Design the housing tube of a spring balancer on a robot arm. It holds two nested springs and a piston, and ties the heads at its two ends together.

Each head has a spigot 209.9 mm across that enters 6 mm, and a rim 22 mm thick and 230 mm across with twelve holes for M5 screws on a 220 mm circle. The springs bear on the lower head's spigot and are 690 mm long at their longest. Behind them comes the piston, 35 mm thick, which needs a few millimetres to spare before the upper head. Its PTFE-bronze guide ring runs on your bore over 317 mm of stroke, greased, at up to 0.57 m/s.

The springs push the lower head outward with up to 15.8 kN. The robot's arm passes 130 mm from the tube's axis. Yearly need: 150.

Length comes from adding up the contents: 6 mm of spigot, 690 of spring, 35 of piston, 3 to spare and 6 of spigot make 740 mm.

The force hardly loads the wall. 15.8 kN over about 6,900 mm² is 2.3 MPa. What sets the wall is the screws: an M5 thread in the middle of nearly 10 mm leaves 2.5 mm of steel on each side. Twelve of them share the load at 1.3 kN each. They are tapped 12 mm deep into both end faces, so no flanges have to be welded on and the bore stays round.

I saw it from drawn S355 cylinder tube of 230 × 10 mm. The drawn bore is nearly right, so honing takes only 0.05 mm a side, to 210.1 mm, and gives the guide ring a smooth track. At 115 mm radius the tube clears the arm by 15 mm.

CAD program (CadQuery, mm):

```python
"""Balancer can."""

import cadquery as cq

PITCH = {3: 0.5, 4: 0.7, 5: 0.8, 6: 1, 8: 1.25, 10: 1.5, 12: 1.75, 16: 2, 20: 2.5, 24: 3, 32: 1.5}
CAN_D = 230
CAN_WALL = 10
CAN_LENGTH = 740
CAN_SCREWS = 12
CAN_HONING = 0.05


def tapped(size, depth):
    """A tapped hole with its drilled core: its mouth at the origin, z pointing out."""
    r, above = size / 2, 0.5
    drill = round(size - PITCH[size] + 0.01, 1)
    reach = depth + 3 * PITCH[size]
    return (
        cq.Workplane("XZ")
        .polyline([
            (0, above),
            (r, above),
            (r, -depth),
            (drill / 2, -depth),
            (drill / 2, -reach),
            (0, -reach - 0.3 * drill),
        ])
        .close()
        .revolve(360, (0, 0, 0), (0, 1, 0))
        .val()
    )


hole = tapped(5, 12)
holes = (
    cq.Workplane("XY")
    .polarArray((CAN_D - CAN_WALL) / 2, 0, 360, CAN_SCREWS)
    .eachpoint(lambda loc: hole.moved(loc))
)
d = CAN_D
wall = CAN_WALL - CAN_HONING
length = CAN_LENGTH

tube = (
    cq.Workplane("XY")
    .circle(d / 2)
    .circle(d / 2 - wall)
    .extrude(length)
    .cut(holes.rotate((0, 0, 0), (1, 0, 0), 180))
    .cut(holes.translate((0, 0, length)))
)

result = tube
```
